- Carries the push of a hand-turned stud through a hollow steering shaft to the brake in a yacht's pedestal.
- Datum: the mouth of the shaft's taper.
- Stud: its rear end lies 62.5 mm forward of the datum with the brake off. It has an M5 hole, 11 mm deep, in a flat end of Ø8. The rod turns with it.
- Shaft bore: 8.5 mm.
- Brake: its push face is 44 mm behind the datum when new. With the brake off there must be at least 2 mm of air.
- The stud moves 7.5 mm rearward at most, and the brake's face recedes 4 mm with wear.
- Thrust 2.5 kN.
- Salt water can enter the shaft. 300 a year.

Two distances set the length. The rod starts 62.5 mm in front of the datum and ends 41 mm behind it, 103.5 mm in all. That leaves 3 mm of air with the brake off. Fully in, the end reaches 48.5 mm, just past the 48 of a worn brake.

Stock Ø8 bar in 316 fits the 8.5 mm bore without turning its outside, and resists the salt water. The thrust puts 2,500 / 50.3 = 50 MPa in it.

An M5 spigot, 8 long, joins the stud and is secured with thread lock, since the rod turns with the stud both ways. Behind its thread a relief of Ø3.8 x 2 lets the rod's shoulder seat flat on the stud. The push goes through that shoulder, 2,500 / 30.6 = 82 MPa, and not through the small thread. The ends are chamfered 0.5 mm.

The model, in FreeCAD:

```python
"""Brake rod. z = 0 is the shoulder that seats on the stud, 62.5 mm forward of the datum with the brake off; +z points forward."""

import FreeCAD as App
import Part
from FreeCAD import Vector

EDGE = 0.5
TAPER_L = 40
NUT_L = 36
STUD_END_L = 21
BRAKE_IN = 7.5  # travel of the stud toward the pedestal
ROD_D, ROD_OUT = 8, 41
SPIGOT_L, SPIGOT_RELIEF_D, SPIGOT_RELIEF_W = 8, 3.8, 2  # M5
SCREW_D = 5
STUD_Z = TAPER_L + NUT_L + BRAKE_IN - STUD_END_L
ROD_L = STUD_Z + ROD_OUT

rod_chamfer = Part.makeCone(ROD_D / 2 - EDGE, ROD_D / 2, EDGE, Vector(0, 0, -ROD_L))
rod = Part.makeCylinder(ROD_D / 2, ROD_L - EDGE, Vector(0, 0, -ROD_L + EDGE))
relief = Part.makeCylinder(SPIGOT_RELIEF_D / 2, SPIGOT_RELIEF_W)
screw = Part.makeCylinder(
    SCREW_D / 2, SPIGOT_L - SPIGOT_RELIEF_W - EDGE, Vector(0, 0, SPIGOT_RELIEF_W)
)
screw_chamfer = Part.makeCone(
    SCREW_D / 2, SCREW_D / 2 - EDGE, EDGE, Vector(0, 0, SPIGOT_L - EDGE)
)

result = rod.multiFuse([rod_chamfer, relief, screw, screw_chamfer]).removeSplitter()
Part.show(result)
```
